This is the stiff backing for the short arm of a U-shaped robot bumper. Foam is glued to its outer face and cloth is stapled on behind.

Datum: the end that butts against the side board's inner face, at mid-height.

- The robot's centre line is 357.6 mm from the datum. Stop 6 to 8 mm short of it, as the other bumper begins there.
- The finished bumper is 127 mm high, over cloth 0.6 mm thick, and at most 85 mm deep with 58 mm of foam.
- A corner angle is screwed to the outer face, 20 mm from the datum and 28 mm above and below the middle.
- A hanger is screwed to the inner face, at 226 and 248 mm, 32.4 mm above the middle.
- All screws are 4 mm thick and 16 mm long, and pass through 3.2 mm of metal.
- Four a year, two for left-hand ends and two for right-hand ends. They take hard knocks indoors.

Plywood holds wood screws and staples, and spreads a knock over the foam without splitting along one grain. I take 18 mm: a 4 x 16 mm screw goes 12.8 mm in past the metal and doesn't come out at the far side. With foam and cloth the bumper is then 77 mm deep.

The board is sawn from strip, 125.8 mm high, which is 127 less two layers of cloth, and 350.6 mm long, so it ends 7 mm short of the centre line. Its long edges are eased to 1.5 mm, because the cloth is pulled tight round them.

Left-hand and right-hand ends would need mirrored boards, as the hanger sits above the middle. I drill its pair of 2.8 mm pilot holes both above and below instead. Turned over, the same board fits the other hand, so one jig and one part serve all four places, and the spare pair does no harm.

CAD program (CadQuery, mm):

```python
"""End board. X runs along it and Y outward, both from the robot's middle, so the datum end is at x = 357.6; z = 0 is mid-height."""

import cadquery as cq

TUBE_W = 50.8
PITCH = 12.7  # of the rails' hole rows
RAIL_Z = 44.5
RAIL_TOP = RAIL_Z + TUBE_W
BUMPER_Z, BUMPER_H = 88.9, 127  # the middle's height
BUMPER_IN = 357
CLOTH = 0.6
BOARD_T = 18
BUMPER_END = 7  # from the middle to the end of a board
CORE_H = BUMPER_H - 2 * CLOTH
BOARD_IN = BUMPER_IN + CLOTH
BOARD_OUT = BOARD_IN + BOARD_T
CORNER_SCREW = (38, 28)
HANGER_SCREW = (11, 26)
HANGER_END = 9.5 * PITCH
PILOT = 2.8
BOARD_R = 1.5

HANGER_Z = RAIL_TOP + HANGER_SCREW[1] - BUMPER_Z
start = BUMPER_END
end = BOARD_IN
corners = (1,)
hangers = [(HANGER_END, HANGER_Z), (HANGER_END, -HANGER_Z)]

holes = (
    cq.Workplane("XZ", origin=(0, BOARD_OUT, 0))
    .pushPoints(
        [(s * (BOARD_OUT - CORNER_SCREW[0]), z * CORNER_SCREW[1]) for s in corners for z in (-1, 1)]
        + [(x + s * HANGER_SCREW[0], z) for x, z in hangers for s in (-1, 1)]
    )
    .circle(PILOT / 2)
    .extrude(BOARD_T)
)

board = (
    cq.Workplane("YZ", origin=(start, BOARD_IN + BOARD_T / 2, 0))
    .rect(BOARD_T, CORE_H)
    .extrude(end - start)
    .edges("|X")
    .fillet(BOARD_R)
    .cut(holes)
)

result = board
```
